- Links one sliding jaw of a wafer gripper to a pinion, so that two opposed jaws move alike. Both jaws use the same piece: 120 a year.
- Datum: the pinion's centre with the jaw shut; x along the travel, y from the pitch line away from the pinion, depth from the slider's mounting face, in millimetres.
- Pinion: module 0.5, 24 teeth, 20 degrees, pitch radius 6, teeth at depth 0.9 to 6.4.
- Travel: 0 to 10.5 toward +x.
- Slider: seat from x = 16 to 33, M3 threads at x = 20 and 29, y = 4. A rib 1 high stands at y = 7.5 to set the mesh.
- A fixed plate lies at depth 9; the M3 button heads are 1.65 high.
- Force along the teeth: about 10 N.
- Dry, in a clean room.

The slider's seat begins 16 mm from the pinion, so the toothed end must reach out past it. The rack is a bar 48 long, from x = -15 to 33. As the jaw opens, the mesh moves to x = -10.5. Fourteen gaps, from about -14 to +6, cover that with teeth to spare at both ends.

The back lies 7.5 from the pitch line, against the slider's rib, so the fitter gets the right mesh without measuring. Gaps 0.06 wider than half the pitch leave backlash, so the pair cannot bind.

Six millimetres of thickness covers 5.1 of the pinion's teeth and leaves 1.35 between the screw heads and the fixed plate. On that width, 10 N gives about 10 / (5.1 × 0.5 × 0.4) = 10 MPa at a tooth's root.

I use 303 stainless: it cuts well at this small module and needs no plating on the flanks. The blank is milled first, then the teeth are cut.

CAD program (CadQuery, mm):

```python
"""Rack. Origin on the pitch line, in a gap. The face on the slider is z = 0, and depth runs along -z."""

import math
import cadquery as cq

CLEAR = {2: 2.4, 2.5: 2.9, 3: 3.4, 4: 4.5, 5: 5.5}
OUTRIGGER = (16, 33)
MODULE = 0.5
BACKLASH = 0.06
RACK_FROM, RACK_H, RACK_T, RACK_GAPS, RACK_SCREWS, RACK_SCREW_OFF = -15, 8, 6, (-9, 4), (20, 29), 4

teeth = True

pitch, slope = math.pi * MODULE, math.tan(math.radians(20))
half = pitch / 4 + BACKLASH / 2

rack = cq.Workplane("XY", origin=(RACK_FROM, -MODULE, -RACK_T)).box(
    OUTRIGGER[1] - RACK_FROM, RACK_H, RACK_T, centered=False
)

if teeth:
    gaps = cq.Workplane("XY")
    for k in range(RACK_GAPS[0], RACK_GAPS[1] + 1):
        gaps = gaps.polyline(
            [(k * pitch + s * (half - y * slope), y)
             for s, y in ((-1, -MODULE), (1, -MODULE), (1, 1.25 * MODULE), (-1, 1.25 * MODULE))]
        ).close()
    rack = rack.cut(gaps.extrude(-RACK_T))

rack = (
    rack.faces(">Z").workplane(origin=(0, 0, 0))
    .pushPoints([(x, RACK_SCREW_OFF) for x in RACK_SCREWS])
    .hole(CLEAR[3])
)

result = rack
```
